The liner is the inner wall of a vacuum carafe: drink at 100 °C and 0.3 bar inside, vacuum outside. Heights are from the table. Its top edge, at 179.6 mm, is joined tight to the outer wall's 56 mm mouth; its lower edge, at 38 mm, enters a floor pan's 119 mm socket.

The handle's plastic ring screws into the neck and pulls up with about 190 N. Its thread is 54.4 mm across, pitch 5 mm, 400 degrees long, starting at 168.1 mm, on a 50.5 mm body. An O-ring of 2.5 mm cord sits on the ring's 47.2 mm seat, centred at 160.2 mm; it needs 20% squeeze and must not slip off downward.

The outer wall's bore narrows from 127 mm at 45 mm height to 113 mm at 147 mm; keep 2.5 mm clear. The carafe must hold 1.3 litres, of which the floor pan takes about 0.15 below the liner's lower edge. We need 100,000 a year, and the shop can deep draw but not bulge.

Drink inside and vacuum outside call for a tight, weldable wall that conducts little heat up the neck. I choose 304 stainless, 0.5 mm thick. It is deep drawn neck first, which leaves the wide end open for the floor pan.

The body is 119 mm across up to about 58 mm height, then tapers with the outer wall and keeps about 3 mm from it. That uses nearly all the room there is and leaves about 0.5 mm for forming errors.

The neck's features are rolled in afterwards. The throat is 51.2 mm in bore, which leaves 2.0 mm for the 2.5 mm cord: 20% squeeze. Below it a rounded bead narrows the bore to about 48 mm and shuts the O-ring in.

Above, the neck opens to 55 mm, and a rolled thread stands 1.5 mm inward. It overlaps the ring's thread by 1.2 mm over 400 degrees. Its crest is rounded, as rolled sheet must be, so about 0.7 mm of that bears: some 125 mm², or 1.5 MPa on average at 190 N.

The part in FreeCAD (millimetres):

```python
"""Liner."""

from math import degrees, radians, sin, tan
import FreeCAD as App
import Part
from FreeCAD import Vector

SHEET = 0.5
MOUTH_R = 27.5
MOUTH_Z = 179.6
THROAT_R, THROAT_Z, NECK_THREAD_Z, NECK_TURN = 25.6, 164, 170, 400  # the gasket's seat in the liner, and the thread above it
LINER_R = 60
LINER_Z = 38
LINER_KNEE_Z = 58
LINER_TOP_R, LINER_TOP_Z, BEAD_R, BEAD_Z = 53.3, 149, 23.5, 156.3  # a bead under the throat shuts the gasket in
PITCH = 5
THREAD_DEPTH = 1.5
THREAD_CREST = 0.9
ROLLED_CREST = 1.8
FLANK = 25


def profile(*corners):
    """A closed section in the XZ plane through corners (x, z) or (x, z, radius)."""
    points = [Vector(c[0], 0, c[1]) for c in corners]
    bends, edges = [], []
    for corner, point, before, after in zip(corners, points, points[-1:] + points[:-1], points[1:] + points[:1]):
        if len(corner) == 2:
            bends.append((point,))
            continue
        radius = corner[2]
        back, ahead = (before - point).normalize(), (after - point).normalize()
        half = back.getAngle(ahead) / 2
        start = point + back * (radius / tan(half))
        middle = point + (back + ahead).normalize() * (radius / sin(half) - radius)
        end = point + ahead * (radius / tan(half))
        bends.append((start, middle, end))
    for bend, following in zip(bends, bends[1:] + bends[:1]):
        if len(bend) == 3:
            edges.append(Part.Arc(*bend).toShape())
        edges.append(Part.LineSegment(bend[-1], following[0]).toShape())
    return Part.Face(Part.Wire(edges))


def sheet(corners, thickness):
    """The section of a drawn wall: corners lie on one face, and the metal to the left of their run."""
    points, other = [Vector(*c[:2]) for c in corners], []
    runs = [(b - a).normalize() for a, b in zip(points, points[1:])]
    for corner, point, before, after in zip(corners, points, runs[:1] + runs, runs + runs[-1:]):
        moved = point + Vector(0, 0, 1).cross(before + after) * (thickness / (1 + before.dot(after)))
        inside = before.cross(after).z > 0
        other.append((moved.x, moved.y, *(r - thickness if inside else r + thickness for r in corner[2:])))
    return profile(*corners, *other[::-1])


def thread(root_r, crest_r, angle, crest=THREAD_CREST, *radius):
    """A right-hand thread rib that starts on +x at z = 0; its foot is sunk into the wall, its crest may be rounded."""
    foot_r = root_r + (root_r - crest_r) / 4
    half = crest / 2
    foot = half + abs(foot_r - crest_r) * tan(radians(FLANK))
    helix = Part.makeHelix(PITCH, PITCH * angle / 360, root_r)
    section = profile((foot_r, -foot), (crest_r, -half, *radius), (crest_r, half, *radius), (foot_r, foot))
    return Part.Wire(helix).makePipeShell([section.OuterWire], True, True)


LINER = [(LINER_R - SHEET, LINER_Z), (LINER_R - SHEET, LINER_KNEE_Z, 30), (LINER_TOP_R, LINER_TOP_Z, 10),
         (BEAD_R, BEAD_Z, 1.2), (THROAT_R + SHEET, BEAD_Z + 2.6, 1.5), (THROAT_R + SHEET, THROAT_Z, 1.5), (MOUTH_R + SHEET, THROAT_Z + 2.4, 1.5), (MOUTH_R + SHEET, MOUTH_Z)]

liner = sheet(LINER, SHEET).revolve(Vector(0, 0, 0), Vector(0, 0, 1), 360)

# the thread is rolled in from outside
crest_r, spare = MOUTH_R - THREAD_DEPTH, degrees(SHEET / MOUTH_R)
rib = thread(MOUTH_R, crest_r, NECK_TURN, ROLLED_CREST, SHEET + 0.4).translated(Vector(0, 0, NECK_THREAD_Z))
groove = (
    thread(MOUTH_R + SHEET, crest_r + SHEET, NECK_TURN - 2 * spare, ROLLED_CREST - 2 * SHEET * tan(radians(45 - FLANK / 2)), 0.4)
    .rotated(Vector(0, 0, 0), Vector(0, 0, 1), spare)
    .translated(Vector(0, 0, NECK_THREAD_Z + PITCH * spare / 360))
)

result = liner.fuse(rib).cut(groove)
Part.show(result)
```
